At each end of a small delivery vehicle's steel frame, a cross member joins the feet of two upright 25 mm square posts, whose facing sides are 514 mm apart, and carries the bumper. Measured outward from the posts' inboard faces, the bumper's four M8 screws come up from below at 30 mm, 75 and 226 mm to each side of the middle, and the bumper seats level with the posts' feet; the outer skin begins at 55 mm. The worst load is a foot on the bumper's corner, 800 N down at 117 mm out and beyond the member's end; road spray reaches it, and 200 are needed a year.

The foot twists this member more than it bends it, so the section must be closed. I take 40 x 25 x 2 mm tube in S235, sawn square to 514 mm and welded between the posts. The load acts 97 mm from the tube's centre line: 78 N m over 2 x 874 x 2 mm³ is 22 MPa of shear. An open channel of the same sheet would see some 650 MPa.

The 40 mm side lies flat, flush with the posts' inboard faces, so the screw line falls inside it, 10 mm outboard of its middle. The bumper pries about the inboard edge and pulls its screws with 800 x 117/30 = 3.1 kN. They need real threads, so the 11 mm holes take M8 rivet nuts. The holes are countersunk to 12.4 mm, which keeps the nuts' heads flush and lets the bumper seat flat. A 5 mm hole in the inboard face vents the tube. The tube stands 15 mm outboard of the posts, where each end would be open, some 13 x 21 mm, and let spray into the bare bore. So a 2 mm steel plate, 15 x 25 mm, closes each opening. It lies on the tube's end, against the post's outboard face, and is welded all round, to tube and post, before the frame is painted.

CAD program (CadQuery, mm):

```python
"""Bumper tube, drawn about its own middle: y runs along it, z is up and -x points outboard, so the posts' inboard faces lie at x = 20."""

import cadquery as cq

SQUARE, DEEP, TUBE_WALL, TUBE_R = 25, 40, 2, 3
INNER = 257
FRONT_BAY = 57
RIVET_NUT, VENT = 11, 5  # holes for M8 rivet nuts, and a vent
RIVET_HEAD = 12.4
BUMPER_TUBE_X, BUMPER_SCREW_X, BUMPER_SCREW_Y = FRONT_BAY - DEEP / 2, 27, (-226, -75, 75, 226)

bore = (
    cq.Workplane("XY")
    .box(DEEP - 2 * TUBE_WALL, 2 * INNER, SQUARE - 2 * TUBE_WALL)
    .edges("|Y")
    .fillet(TUBE_R - TUBE_WALL)
)
part = (
    cq.Workplane("XY")
    .box(DEEP, 2 * INNER, SQUARE)
    .edges("|Y")
    .fillet(TUBE_R)
    .cut(bore)
)

part = (
    part.faces("<Z")
    .workplane(origin=(0, 0, 0))
    .pushPoints([(BUMPER_SCREW_X - BUMPER_TUBE_X, y) for y in BUMPER_SCREW_Y])
    .cskHole(RIVET_NUT, RIVET_HEAD, 90, depth=TUBE_WALL + 1)
    .faces(">X")
    .workplane(origin=(0, 0, 0))
    .hole(VENT, depth=TUBE_WALL + 1)
)

# plates that close the ends outboard of the posts
plates = (
    cq.Workplane("XY")
    .pushPoints([(-SQUARE / 2, side * (INNER + TUBE_WALL / 2)) for side in (-1, 1)])
    .box(DEEP - SQUARE, TUBE_WALL, SQUARE)
)

result = part.union(plates)
```
